Each robot finger's first segment is open at the front so that springs can be hooked in, and this cover closes it for good, from 7 to 34 mm beyond the knuckle, on flat metal edges 4.3 mm in front of the knuckle's centre. It carries on the segment's skin, which tapers from 17.8 mm wide and 9.8 mm to the front at 6 mm below the knuckle to 15.6 and 9.0 mm at 51 mm above, with 3.5 mm corners; inside, links move up to 7.7 mm in front of the centre at 7 mm beyond the knuckle, 7.3 at 9.3 mm and less above, and when the finger bends a lug 6.8 mm wide comes through the front up to 7.6 mm beyond the knuckle. A carried bag presses on it with 10 N, and 1,200 are needed a year.

At 1,200 a year, a small curved shell is worth a mould. PC-ABS is tough enough for knocks and bonds well to the metal.

The cover is a shallow trough with a 1.4 mm wall. Its inside lies 7.8 to 8.2 mm in front of the knuckle's centre, which leaves the links at least 0.8 mm, the least just above the arch. The bag's load presses the trough's edges onto the segment, so the bond isn't pulled open.

At the lower end an arch 7.8 mm wide reaches to 9.3 mm. It clears the lug by 0.5 mm at each side and 1.7 mm above.

The ends lean 0.2 mm over 8 mm so that the part leaves the mould. They stand 0.1 mm off the segment, and the edges leave 0.06 mm for adhesive. The upper inner corners are rounded at 1.6 mm.

CAD program (CadQuery, mm):

```python
"""Proximal cover."""

import cadquery as cq

GLUE = 0.06
SEAM_GAP = 0.1
PROXIMAL_ROWS = [(-6, 8.9, -9.8, 9.7, 3.5, 6.5), (51, 7.8, -9, 9.9, 3.5, 6.5)]  # z, half width, front, back, front radius, back radius
CHEEK_IN = 3.6
CHEEK_TOP = 7
COVER_Y, COVER_END, COVER_WALL, COVER_ARCH, COVER_CORNER = -4.3, 34, 1.4, 9.3, 1.6


def outline(z, half, front, back, r0, r1):
    return (
        cq.Workplane("XY", origin=(0, 0, z))
        .moveTo(r0 - half, front)
        .lineTo(half - r0, front)
        .tangentArcPoint((half, front + r0), relative=False)
        .lineTo(half, back - r1)
        .tangentArcPoint((half - r1, back), relative=False)
        .lineTo(r1 - half, back)
        .tangentArcPoint((-half, back - r1), relative=False)
        .lineTo(-half, front + r0)
        .tangentArcPoint((r0 - half, front), relative=False)
        .close()
        .val()
    )


def sleeve(rows, inset=0):
    """A straight-sided segment, with a round back and a fuller front."""
    wires = [outline(z, half - inset, front + inset, back - inset, r0 - inset, r1 - inset)
             for z, half, front, back, r0, r1 in rows]
    return cq.Workplane(obj=cq.Solid.makeLoft(wires, True))


def cover_slab(y, z0, z1, corner):
    """The room that a segment's front cover takes, with draft on its ends."""
    return (
        cq.Workplane("YZ")
        .polyline([(y, z0 + SEAM_GAP), (y, z1 - SEAM_GAP), (y - 8, z1 - SEAM_GAP - 0.2), (y - 8, z0 + SEAM_GAP + 0.2)])
        .close()
        .extrude(10, both=True)
        .edges("|X and >Z")
        .fillet(corner)
    )


def proximal_cover_skin():
    arch = (
        cq.Workplane("XY", origin=(0, -12, 0))
        .box(2 * (CHEEK_IN + 0.3), 12, COVER_ARCH, centered=(True, False, False))
        .edges("|Y and >Z")
        .fillet(2.2)
    )
    return (
        sleeve(PROXIMAL_ROWS)
        .intersect(cover_slab(COVER_Y - GLUE, CHEEK_TOP, COVER_END, COVER_CORNER))
        .cut(arch)
    )


result = proximal_cover_skin().cut(sleeve(PROXIMAL_ROWS, COVER_WALL))
```
